We need the floor that closes the top of a mannequin's hollow upper arm and hangs it on the twisting shaft above. One design should fit left and right arms, which are mirror images.

Heights run down the arm from its top edge. The arm tube is 86 mm outside and 80.8 mm inside for the first 39 mm. Three 2.9 mm tapping screws enter it radially 33 mm down, one 11° outward of the front and the others 130° to each side of the front. The shaft's aluminium hub has a 41 mm flange with its face at 0, four M3 screws on a 32 mm circle, and a 24 mm boss down to 20 mm. Above, a fixed deck lies between −16 and −10 mm. It has an arc slot, 10 mm wide at 30 mm radius, centred on the rear, whose centre line runs 12° past 90° of turn each way. Other fixed parts reach down to −5 mm, but leave the ring between 39 and 76 mm diameter free. One servo lead with its small three-pin plug must pass through.

A sideways push on the hand gives 14 N m of bending, or 9 N m of twist against the end of the slot. 80 a year, indoors.

The shape has ribs, ears and a hollow lug in several directions, so it is sintered in black PA12 without a tool.

The deck is 7 mm thick at the hub and thins to 4 mm at the rim. Five ribs, 3 mm thick, stiffen it against the 14 N m. The rim fits the tube with 0.2 mm a side, and a lip 4 mm high stops against the arm's edge.

At the rear a lug, 9 mm wide and with 10° of centre line to each side, rises 15.5 mm into the deck's slot. It limits the turn just past 90°. A 9 N m twist puts 300 N on it; with a 13 mm lever that is about 11 MPa. It is hollow, 6.6 mm wide, which passes the servo plug beside a lead.

Ears reach down the tube to radial screw holes 33 mm below the edge. Four holes lie symmetrically, and either arm uses three.

The part in build123d (millimetres):

```python
"""Hub bulkhead. Sits in the upper arm's mouth, on the twist hub.
Z points down the arm, whose top edge lies at z = 10, so heights here are 10 more than the brief's. X points to the front."""

import math
from build123d import *

SIDES = (-1, 1)
RING_DROP = 113
UPPER_ARM = 280
WALL = 4
RING_R, RING_GAP, SHOULDER_GAP = 43, 10, 6
ARM_TOP = UPPER_ARM - RING_DROP - RING_GAP / 2
M3_INSERT = 4
PILOT_29 = 2.3
HUB_FACE = WALL + SHOULDER_GAP
HUB_D = 41
HUB_PCD = 32
HUB_BOSS_D = 24
HUB_END = 30
SNOUT_W = 9
SNOUT_ARC = 10
SNOUT_BORE, BORE_ARC = 6.6, 6  # passes a servo plug beside a lead
TWIST_Z = -RING_DROP + HUB_FACE / 2
MOUTH_WALL = 2.6
SEAT_R, RIM_T, STOP_T, TWIST_SLOT_R = RING_R - MOUTH_WALL - 0.2, 2, 4, 30
DECK_T = 6
EAR_DEPTH = 8.5
RIB_T = 3
HUB_DECK_T, HUB_PAD_T, HUB_RIBS, HUB_RIB_H = 4, 7, (0, 65, 130), 9  # of the upper arm's bulkhead; its ribs are degrees to each side
ARM_SCREWS = [(11, 129), (130, 129), (-130, 129)]


def slab(x=(-400, 400), y=(-400, 400), z=(-400, 1700)):
    return Solid.make_box(x[1] - x[0], y[1] - y[0], z[1] - z[0], Plane((x[0], y[0], z[0])))


def rod(d, z0, z1, at=Location()):
    return at * Solid.make_cylinder(d / 2, z1 - z0, Plane.XY.offset(z0))


def facing(origin, way):
    """A place whose z points that way."""
    return Location(Plane(origin, z_dir=way))


def polar(r, angle, z=0):
    return Vector(r * math.cos(math.radians(angle)), r * math.sin(math.radians(angle)), z)


def circle_of(pcd, z=0, start=0, count=4):
    return [Pos(polar(pcd / 2, start + 360 * k / count, z)) for k in range(count)]


def arc_slot(r, low, high, past, width):
    with BuildSketch() as slot:
        SlotArc(Edge.make_circle(r, start_angle=low - past, end_angle=high + past), width)
    return slot.sketch


def snout(plane, r, angle, length, bore=(BORE_ARC, SNOUT_BORE)):
    """The stop that runs in the slot, and the leads' way through it."""
    return [Solid.extrude((plane * arc_slot(r, angle, angle, arc, width)).face(), plane.z_dir * length) for arc, width in ((SNOUT_ARC, SNOUT_W), bore)]


def revolved(outline):
    with BuildPart() as turned:
        with BuildSketch(Plane.XZ):
            Polygon(*outline, align=None)
        revolve(axis=Axis.Z)
    return turned.part


def hub_pad(at):
    """What a printed piece adds and loses where the hub is screwed to it."""
    return rod(HUB_D + 2, HUB_FACE + 0.5, HUB_FACE + HUB_PAD_T, at), [rod(HUB_BOSS_D + 0.4, 0, HUB_END, at), *(rod(M3_INSERT, 0, HUB_FACE + 8, at * p) for p in circle_of(HUB_PCD, 0, 45))]


def bulkhead_ear(angle, width, depth, z0, z1):
    return (Rot(0, 0, angle) * slab((SEAT_R - depth, SEAT_R + 1), (-width / 2, width / 2), (z0, z1))) & rod(2 * SEAT_R - 0.1, z0, z1, Rot(0, 0, 45))


def radial_hole(angle, z, d, depth):
    return rod(d, SEAT_R - depth, SEAT_R + 2, facing((0, 0, z), polar(1, angle)))


def rib(angle, r0, r1, z0, z1):
    return Rot(0, 0, angle) * slab((r0, r1), (-RIB_T / 2, RIB_T / 2), (z0, z1))


mouth = TWIST_Z + UPPER_ARM - ARM_TOP
(front, z), (rear, _) = ARM_SCREWS[:2]
ear_z = TWIST_Z + UPPER_ARM - z
stop, lead_way = snout(Plane.XY.offset(0.5 - DECK_T), TWIST_SLOT_R, 180, DECK_T + HUB_FACE + HUB_PAD_T)
hub_holes = hub_pad(Location())[1]
with BuildPart() as bulkhead:
    add(revolved([(0, HUB_FACE), (SEAT_R - RIM_T, HUB_FACE), (SEAT_R - RIM_T, mouth - STOP_T), (RING_R - 0.6, mouth - STOP_T), (RING_R - 0.6, mouth), (SEAT_R, mouth), (SEAT_R, mouth + 8), (SEAT_R - 1, mouth + 9),
                  (SEAT_R - RIM_T, mouth + 9), (SEAT_R - RIM_T, HUB_FACE + HUB_DECK_T), (HUB_D / 2, HUB_FACE + HUB_PAD_T), (0, HUB_FACE + HUB_PAD_T)]))
    add([rib(angle, HUB_BOSS_D / 2, SEAT_R - RIM_T + 0.5, HUB_FACE + 1, HUB_FACE + HUB_RIB_H) for angle in sorted({side * a for a in HUB_RIBS for side in SIDES})])
    add([stop, bulkhead_ear(0, 25, EAR_DEPTH, HUB_FACE + 1, ear_z + 5), *(bulkhead_ear(side * rear, 10, EAR_DEPTH, HUB_FACE + 1, ear_z + 5) for side in SIDES)])
    add([*hub_holes, lead_way], mode=Mode.SUBTRACT)
    add([radial_hole(side * angle, ear_z, PILOT_29, EAR_DEPTH + 2) for angle in (front, rear) for side in SIDES], mode=Mode.SUBTRACT)

result = bulkhead.part
```
